In a powered leg joint, this part takes the gear's output to the link above and turns in the joint's main bearing. Heights w run along the axis, outward from the housing's inner face; angles start at one common mark.

- Main bearing: inner ring of 50 mm bore, w = 3 to 11. A separate flange clamps it from below.
- Flange and link: 16 mm centring holes below w = 3. On a 42 mm circle: six M4 screws from 30°, two M3 at 120° and 240°, and four 4 mm dowels at 0, 60, 180 and 300° that reach w = 10.
- Gear cup: seat at w = 13, 16 mm bore, nine M4 on a 24 mm circle.
- Input shaft's bearing: 13 × 5 mm, w = 10 to 15.
- A 3 mm magnet rod is pressed in on the axis.
- Fixed parts leave 56 mm diameter from w = 11.5 to 14.
- Peak torque 53 N m from the motor, and 80 N m when the brake on the gear's input shaft holds the joint. 200 a year.

Nearly every interface is round and on one axis, so the hub is turned from bar and then drilled. The dowels carry the torque, at most the brake's: 80 / (4 × 0.021) = 950 N each. Over 7 mm of a 4 mm hole that is 34 MPa, light work for 7075. The dowel holes are 0.02 mm under size, to hold the pins. They are reamed with flange and link screwed on, so that all four pins bear; those two are then opened to 4.02 mm, and the three pieces stay a set.

The 50 mm seat ends at a 54 mm shoulder, 1 mm clear of the fixed parts all round. The lower face stands at w = 3.03, just inside the bearing ring, so the flange nips the ring before it meets the hub. Rings differ in width by more than this 0.03 mm, so each hub's lower face is turned to suit its own measured ring.

Below, a 15.96 mm pilot reaches w = −4 and centres both flange and link. Above, a short spigot centres the gear cup, and the shaft's bearing sits inside it. That saves length. The axial bore narrows to 2.98 mm to grip the magnet rod.

CAD program (OpenSCAD, mm):

```openscad
// Output hub.

$fn = 96;

LEAD_IN = 0.4;
PRESS = 0.02;
ROLLER_BORE = 50;
ROLLER_T = 8;
ROLLER_W = 3;
FLANGE_D = 54;
OUTPUT_PCD = 42;
PILOT_D = 16;
DOWEL_D = 4;
CUP_W = 13;
CUP_PCD = 24;
NOSE_BEARING_W = 10;
ROD_D = 3;
NIP = 0.03;
eps = 0.01;

// Angles on the bolt circles.
OUTPUT_HOLES = [30:60:330];
KEEPER_HOLES = [120, 240];
DOWELS = [0, 60, 180, 300];
CUP_HOLES = [0:40:320];

function corner(p) = [p[0], p[1]];
function toward(p, q, size) = p + (q - p) * size / norm(q - p);

// A turned profile [r, w]; a third number breaks that corner.
function chamfered(points) = let (n = len(points)) [
    for (i = [0:n - 1])
        let (
            p = corner(points[i]),
            before = corner(points[(i + n - 1) % n]),
            after = corner(points[(i + 1) % n]),
            size = points[i][2]
        )
        each len(points[i]) == 3
            ? [toward(p, before, size), toward(p, after, size)]
            : [p]
];

ROLLER_TOP = ROLLER_W + ROLLER_T;
ROD_R = (ROD_D - PRESS) / 2;
HUB = chamfered([
    [ROD_R, -4],
    [PILOT_D / 2 - 0.02, -4, 0.5],
    [PILOT_D / 2 - 0.02, ROLLER_W + NIP],
    [ROLLER_BORE / 2, ROLLER_W + NIP, LEAD_IN],
    [ROLLER_BORE / 2, ROLLER_TOP],
    [FLANGE_D / 2, ROLLER_TOP, 0.3],
    [FLANGE_D / 2, 12.5, 0.3],
    [16, 12.5],
    [16, CUP_W],
    [7.99, CUP_W],
    [7.99, 15, 0.3],
    [6.5, 15, 0.3],
    [6.5, NOSE_BEARING_W],
    [5, NOSE_BEARING_W],
    [5, 9],
    [ROD_R, 9]
]);

// Upright holes on a bolt circle.
module bores(pcd, angles, d, top, bottom) {
    for (a = angles)
        rotate([0, 0, a])
            translate([pcd / 2, 0, bottom])
                cylinder(d = d, h = top - bottom + eps);
}

difference() {
    rotate_extrude() polygon(HUB);
    bores(OUTPUT_PCD, OUTPUT_HOLES, 4, CUP_W, ROLLER_W);
    bores(CUP_PCD, CUP_HOLES, 4, CUP_W, ROLLER_W);
    bores(OUTPUT_PCD, KEEPER_HOLES, 3, CUP_W, ROLLER_W);
    bores(OUTPUT_PCD, DOWELS, DOWEL_D - PRESS, CUP_W, ROLLER_W);
}
```
